- The moving plate of a spring-closed holding brake. Springs push it against a friction lining; a magnet draws it back 0.2 mm.
- Magnet face: poles 29–39 mm and 54–67.9 mm across; pull about 440 N across the open gap.
- Lining on the other side: ring 45–54 mm.
- Six 4.5 mm springs press on a 61 mm circle at 45° and every 60°, 210 N in all.
- Three fixed 6 mm posts on the same circle, at 15°, 135° and 255°, must stop it turning: 2.1 N m, with under 0.25° of rock.
- A 28 mm bearing passes through the middle at service.
- A flat lead tube, 13 x 5.5 mm, runs past at radius 30.75, 75°.
- Surrounding bore 73 mm; axial room between magnet and lining 3.0 mm, including the travel.
- 3,000 a year.

Three millimetres of room less 0.2 mm of travel leaves a 2.8 mm plate. Where the flux leaves the inner pole, that thickness offers about 340 mm², or some 1.3 T at the 220 N needed to beat the springs. Mild steel S235 carries it.

The outline is flat, so it is laser-cut, then ground on both sides because its thickness sets the air gap. It is 71 mm across to cover the outer pole, with a 29 mm bore for the bearing.

Radial slots ride on the posts. They are broached to 6.1 mm, since 0.1 mm of play at 30.5 mm radius is 0.19° of rock. Being 7 mm long, they leave the plate free to grow with heat without jamming. Three equal notches clear the lead tube and keep the plate balanced about its centre. Blackening protects it without building up the ground faces.

CAD program (CadQuery, mm):

```python
"""Brake armature."""

from math import cos, hypot, radians, sin
import cadquery as cq

WINDOW_R = 30.75
WINDOW_H = 5.5
REAR_BEARING = (12, 28, 8)
LEAD_ANGLE = 75  # where the lead tube runs past
POT_BORE = REAR_BEARING[1] + 1
NOTCH_FLOOR, NOTCH_W, NOTCH_CORNER, NOTCH_PLAY = WINDOW_R - WINDOW_H / 2, 14.5, 3.5, 0.4
BRAKE_PLATE_D = 71
BRAKE_PLATE_T = 2.8
BRAKE_PCD = 61
GUIDE_W = 6.1
GUIDE_L = 7


def polar(r, angle):
    return r * cos(radians(angle)), r * sin(radians(angle))


def circle_of(d, count, start):
    return [polar(d / 2, start + 360 * k / count) for k in range(count)]


SPACER_ANGLE = LEAD_ANGLE - 60
BRAKE_SCREWS = circle_of(BRAKE_PCD, 3, SPACER_ANGLE)
NOTCH_ANGLES = [LEAD_ANGLE + 120 * k for k in range(3)]


def lead_notches(play=0.0):
    return (
        cq.Workplane("XY")
        .polarArray(NOTCH_FLOOR - play + NOTCH_W / 2, LEAD_ANGLE, 360, len(NOTCH_ANGLES))
        .rect(NOTCH_W, NOTCH_W + 2 * play)
        .extrude(BRAKE_PLATE_T)
        .edges("|Z")
        .fillet(NOTCH_CORNER)
    )


def on_notch_mouth(edge):
    c = edge.Center()
    return hypot(c.x, c.y) > BRAKE_PLATE_D / 2 - 1 and abs(c.y) > 1


armature = (
    cq.Workplane("XY")
    .circle(BRAKE_PLATE_D / 2)
    .circle(POT_BORE / 2)
    .extrude(BRAKE_PLATE_T)
    .cut(lead_notches(NOTCH_PLAY))
    .edges("|Z")
    .filter(on_notch_mouth)
    .fillet(1)
)

# Three radial slots guide it on the fixed posts
guides = (
    cq.Workplane("XY")
    .polarArray(BRAKE_PCD / 2, SPACER_ANGLE, 360, len(BRAKE_SCREWS))
    .slot2D(GUIDE_L, GUIDE_W)
    .extrude(BRAKE_PLATE_T)
)

result = armature.cut(guides)
```
